A hand lever turns a shaft with two hooks that clamp two halves of an instrument together. The shaft needs a bearing at each end, on the outer face of an aluminium post.

Datum: shaft axis and post face.

- Shaft: stainless, 11.95 mm across, turning 90°. It passes through a 13 mm hole in the post, which it must not touch. At the left it ends 8 mm outside the post.
- Post face: 34 mm wide, with M4 threads 18 mm above and 42 mm below the axis.
- A side cover's wall lies 10 mm outside the left post; nothing may touch it, screw heads included.
- Load: each hook pulls 80 N. At the right, a 60 N hand on the overhung lever adds 60 x 427.5/403 = 64 N, so about 144 N.
- No regular lubrication of the bearing; 15 to 35 C.
- Two in each instrument, 2,000 a year.

Slow quarter turns under 144 N are an easy duty for a plain bearing. On 11.95 x 9 mm of projected area the pressure is 1.3 MPa, so the shaft can run dry in acetal without a separate bush.

The bore is 12.1 mm, 0.15 mm over the shaft. The shaft can shift 0.08 mm sideways, while the post's hole leaves about 0.5 mm all round, so steel never rubs on aluminium.

Thickness is 9 mm, 1 mm short of the side cover. Ordinary screw heads on top would strike that wall, so they sit in counterbores 8.5 mm wide and 4.5 mm deep. A 4 mm high M4 head ends below the face, with 4.5 mm of acetal under it.

The block is 32 x 74 mm, within the post's width and long enough for both screws. It is symmetrical about its upright centreline, so the same part fits left and right. I mill it from plate: an outline, three holes and two counterbores, all from one side.

The part in CadQuery (millimetres):

```python
"""Bearing block. z = 0 is the post face; y is the height above the bench, with the shaft axis at y = 145."""

import cadquery as cq

CLEAR = {2: 2.4, 3: 3.4, 4: 4.5}
HEAD_BORE = {2: 4.2, 3: 6.5, 4: 8.5}
SHAFT_Z = 145
SHAFT_BORE = 12
BLOCK_SCREWS = [(0, 103), (0, 163)]

result = (
    cq.Workplane("XY")
    .box(32, 74, 9, centered=(True, True, False))
    .edges("|Z")
    .fillet(2)
    .translate((0, 133, 0))
    .faces(">Z")
    .workplane(origin=(0, 0, 9))
    .pushPoints([(0, SHAFT_Z)])
    .hole(SHAFT_BORE + 0.1)
    .faces(">Z")
    .workplane(origin=(0, 0, 9))
    .pushPoints(BLOCK_SCREWS)
    .cboreHole(CLEAR[4], HEAD_BORE[4], 4.5)
)
```
